A server's drive tray slides on two side members, and this is the left one; 100,000 are needed a year. Measure from the tray's centre, the bay floor and the drive's connector end, which goes in first. The inner face is 50.9 mm left, to clear a 3.5 inch drive, and the bay's guide wall is at 53.7. Countersunk 6-32 screws with 5.2 mm heads pass through 6.85 up, at 28.5, 70.1 and 130.1 forward. A plastic front block begins 149.5 forward. Its socket for this member is 13.6 to 23.4 up and about 19.5 deep, and an M2.5 screw enters from outside, 18 up and 155.5 forward. Below the socket the block is slotted for this member, 4.6 deep, and 10.1 deep up to 10.5 from the floor; a lever's lug swings through the deeper slot, 3.2 to 9.6 up. The member must slide on the floor and hold the block 0.5 above it. A fixed catch of the bay, 4 to 9 up, reaches in to 53 from centre and must pass along the outside. The member has to take up side play and earth the tray on the guide wall, with no more than 10 N at any contact.

Only 2.8 mm lies between drive and wall, so the rail is a shallow channel with its lips outward: 0.76 mm stainless 304 strip, 20.8 high and 2.76 deep. The catch passes between the lips. Quarter-hard temper lets the rail carry its own springs, and a progressive die makes it in one piece.

Two tongues are cut from the web, rooted 39 and 108 forward. Their tips trail as the tray goes in, so they do not snag. Each has a dome 0.2 mm proud of the lips. With a 3.5 mm neck, flush pressing takes 3 × 193,000 × 0.128 × 0.2/11.8³ = 9 N. The tongues lie above 10 mm, clear of the catch.

The screw heads are 0.7 deep and sink flush into the sheet. In front, the web runs on as a nose, 17 mm long, that fills the socket's height with 0.1 mm of play above and below. Under the lug a runner 2.8 high reaches 10 mm into the block and carries it clear of the floor. An extruded collar in the nose gives the M2.5 screw 1.56 mm of thread, about three and a half turns.

CAD program (CadQuery, mm):

```python
"""Left rail, lying flat: x runs up from the bay floor, y to the rear from the back of the front block (the bezel), z outward from the rail's inner face."""

import math
import cadquery as cq

PLAY = 0.1
DATUM = 0.5
REAR = 149.5  # connector end
SIDE_HOLES, SIDE_HOLE_Z = [REAR - 28.5, REAR - 70.1, REAR - 130.1], DATUM + 6.35
THIN_HEAD = 5.2
SHEET, BEND_R, RELIEF, CORNER = 0.76, 0.8, 1, 0.4
RAIL_H, RAIL_LIP, TAIL_R, SINK_HOLE = 20.8, 1.2, 3, 4.1
WEB_FOOT = SHEET + BEND_R
WEB_TOP = RAIL_H - SHEET - BEND_R
TOP_LIP_FROM, FOOT_LIP_TO, WEB_FRONT, RUNNER_H, RUNNER_END, NOSE_TOP = 6, 146, -4.5, 2.8, -10, 21
NOSE_Y = -17
RAIL_COLLAR = 0.8
TONGUE_ROOTS, TONGUE_Z, TONGUE_RISE = [110.5, 41.5], 13.5, 6.8  # spring tongues stand 0.2 proud of the lips and press on the bay's wall
TONGUE_L, TONGUE_NECK, TONGUE_HEAD, TONGUE_FLARE, FLARE_R = 13.5, 3.5, 6, (3.5, 8.5), 5
DOME_D, DOME_H = 3, 0.8
DRAFT = 0.5
SLOPE = math.tan(math.radians(DRAFT))
BACK_WALL = -2
SHELF_TOP = 13.6
CEILING = 23.4
SCREW_Y = -6
SCREW_Z = 18
SCREW_D = 2.5


def sheet(corners):
    """Flat metal from corners (x, y) or (x, y, radius)."""
    wire = cq.Wire.makePolygon([cq.Vector(*c[:2]) for c in corners], close=True)
    face = cq.Sketch().face(wire)
    for x, y, radius in [c for c in corners if len(c) == 3]:
        face = face.vertices(cq.selectors.NearestToPointSelector((x, y, 0))).fillet(radius).reset()
    return cq.Workplane("XY").placeSketch(face).extrude(SHEET)


def folded(leg, flat, angle):
    """The flat flange of outline leg, folded up, with its bend."""
    a, b = cq.Vector(*leg[0]), cq.Vector(*leg[-1])
    hinge_z = SHEET + BEND_R
    up = cq.Vector(0, 0, hinge_z)
    bend = (
        cq.Workplane(cq.Plane(a, b - a, (b - a).cross(cq.Vector(0, 0, 1))))
        .rect((b - a).Length, SHEET, centered=False)
        .revolve(angle, (0, hinge_z), (-1, hinge_z))
    )
    return bend.union(flat.rotate(b + up, a + up, angle))


def nose_edge(z, way, y, radius=RELIEF):
    """A corner of a nose, which follows the bezel's drafted floor (way 1) or ceiling (way -1) at z."""
    return z + way * (PLAY - y * SLOPE), y, radius


def tongue(root):
    """The outlines of a tongue and of the window round it, from their right halves."""
    neck, head, (start, end) = TONGUE_NECK / 2, TONGUE_HEAD / 2, TONGUE_FLARE
    leg = [(0, -neck), (start, -neck, FLARE_R), (end, -head, FLARE_R), (TONGUE_L, -head, head - PLAY)]
    window = [
        (0, -neck),
        (-RELIEF / 2, -neck, RELIEF / 3),
        (-RELIEF / 2, -neck - RELIEF, RELIEF / 3),
        (start, -neck - RELIEF, FLARE_R),
        (end, -head - RELIEF, FLARE_R),
        (TONGUE_L + RELIEF + PLAY, -head - RELIEF, head + RELIEF - PLAY),
    ]
    return [
        [(TONGUE_Z + y, root - x, *r) for x, y, *r in half + [(x, -y, *r) for x, y, *r in half[::-1]]]
        for half in (leg, window)
    ]


NOSE_END = TOP_LIP_FROM - RELIEF
LEFT_WEB = [
    nose_edge(CEILING, -1, NOSE_Y),
    nose_edge(CEILING, -1, BACK_WALL),
    (NOSE_TOP, 0, RELIEF),
    (NOSE_TOP, NOSE_END, CORNER),
    (WEB_TOP - RELIEF / 2, NOSE_END, CORNER),
    (WEB_TOP - RELIEF / 2, TOP_LIP_FROM, CORNER),
    (WEB_TOP, TOP_LIP_FROM),
    (WEB_TOP, REAR),
    (WEB_FOOT, REAR, TAIL_R),
    (WEB_FOOT, RUNNER_END),
    (RUNNER_H, RUNNER_END, CORNER),
    (RUNNER_H, WEB_FRONT, RELIEF),
    nose_edge(SHELF_TOP, 1, WEB_FRONT, CORNER),
    nose_edge(SHELF_TOP, 1, NOSE_Y),
]
TOP_LIP = [
    (WEB_TOP, TOP_LIP_FROM),
    (WEB_TOP + RAIL_LIP, TOP_LIP_FROM, CORNER),
    (WEB_TOP + RAIL_LIP, REAR, CORNER),
    (WEB_TOP, REAR),
]
FOOT_LIP = [
    (WEB_FOOT, FOOT_LIP_TO),
    (WEB_FOOT - RAIL_LIP, FOOT_LIP_TO, CORNER),
    (WEB_FOOT - RAIL_LIP, RUNNER_END, CORNER),
    (WEB_FOOT, RUNNER_END),
]
SIDE_SINKS = [(SIDE_HOLE_Z, y) for y in SIDE_HOLES]


def domed(leg, at):
    dome = cq.Solid.makeCone(DOME_D / 2 + DOME_H, DOME_D / 2, DOME_H, cq.Vector(*at))
    return (
        sheet(leg)
        .union(cq.Workplane(obj=dome.translate(cq.Vector(0, 0, SHEET))))
        .cut(cq.Workplane(obj=dome))
        .edges(">Z")
        .fillet(SHEET)
    )


# web with its tapped collar and countersunk side holes
collar = (
    cq.Workplane("XY", origin=(SCREW_Z, SCREW_Y, -RAIL_COLLAR))
    .circle((SCREW_D + SHEET) / 2)
    .extrude(RAIL_COLLAR + SHEET)
)
rail = (
    sheet(LEFT_WEB)
    .union(collar)
    .faces(">Z").workplane()
    .pushPoints(SIDE_SINKS)
    .cskHole(SINK_HOLE, THIN_HEAD, 90)
    .faces(">Z").workplane()
    .pushPoints([(SCREW_Z, SCREW_Y)])
    .hole(SCREW_D)
)

for lip in (TOP_LIP, FOOT_LIP):
    rail = rail.union(folded(lip, sheet(lip), 90))

for root in TONGUE_ROOTS:
    leg, window = tongue(root)
    spring = domed(leg, (TONGUE_Z, root - TONGUE_L + TONGUE_HEAD / 2))
    rail = rail.cut(sheet(window)).union(folded(leg, spring, TONGUE_RISE))

result = rail
```
